Two video antennas, 190 mm long and 14 g each, stand upright at the very tail of a drone. Their coaxial jacks need a mount just behind the 3 mm upper plate, whose rear edge is at x = -99 (x forward from the thrust centre). The jacks are 1/4-36 SMA, 6.35 mm thick with 11 mm of thread, at (-104, ±17); their 8 mm nuts go on from above, level with the plate's underside. The mount can use the 6 mm posts at (-93, ±15), where 8 mm of height is free between the upper plate and a housing below. Manoeuvres reach 5 g, and people will knock the antennas in transport. Plan for 200 a year.

At 5 g an antenna pulls with only 0.7 N, but knocks on a 190 mm mast are worse. A tough plastic that gives a little is better here than a brittle one, so I print the holder in PA12.

It is a 3 mm plate that lies against the upper plate's underside and runs back to x = -110. The thickness leaves 8 mm of jack thread for the nut and the antenna's coupling. The 6.6 mm holes have about 2 mm of material at their thinnest side. Between the two jacks the rear edge is cut back to x = -99, since nothing needs support there.

Two collars, 8 mm tall with 6.4 mm bores, slip over the posts and fill the free height. The upper plate and the housing then trap the holder, and it needs no screws of its own. One piece across both posts also keeps the antennas from turning about them.

CAD program (build123d, mm):

```python
"""Antenna holder. z = 0 is the upper plate's underside."""

from build123d import *

TAIL_X = -99
TAIL_POST = (-93, 15)
COLLAR_R = 4.8
POST_BORE = 6.4
HOLDER_H = 8
JACK_AT = (-104, 17)
SMA_HOLE = 6.6
EAR_T = 3
HANGING = (Align.CENTER, Align.CENTER, Align.MAX)


def both(*points):
    """Each point, and its mirror image across the centre line."""
    return [(x, side * y) for x, y in points for side in (-1, 1)]


def rounded(points):
    """A face through the corners (x, y, radius)."""
    with BuildSketch() as outline:
        Polygon(*[p[:2] for p in points], align=None)
        for x, y, radius in points:
            if radius:
                fillet(outline.vertices().sort_by_distance((x, y, 0))[0], radius)
    return outline.sketch


def symmetric(half):
    """A rounded face from its left half, listed from the nose to the tail."""
    return rounded(half + [(x, -y, r) for x, y, r in reversed(half)])


with BuildPart() as holder:
    extrude(symmetric([(TAIL_POST[0] + COLLAR_R - 0.4, TAIL_POST[1] + COLLAR_R - 0.4, 4), (JACK_AT[0] - 6, JACK_AT[1] + 6.5, 5), (JACK_AT[0] - 6, JACK_AT[1] - 6, 4), (TAIL_X, JACK_AT[1] - 8, 3)]), -EAR_T, dir=(0, 0, 1))
    with Locations(*both(TAIL_POST)):
        Cylinder(COLLAR_R, HOLDER_H, align=HANGING)
        Hole(POST_BORE / 2)
    with Locations(*both(JACK_AT)):
        Hole(SMA_HOLE / 2)

result = holder.part
```
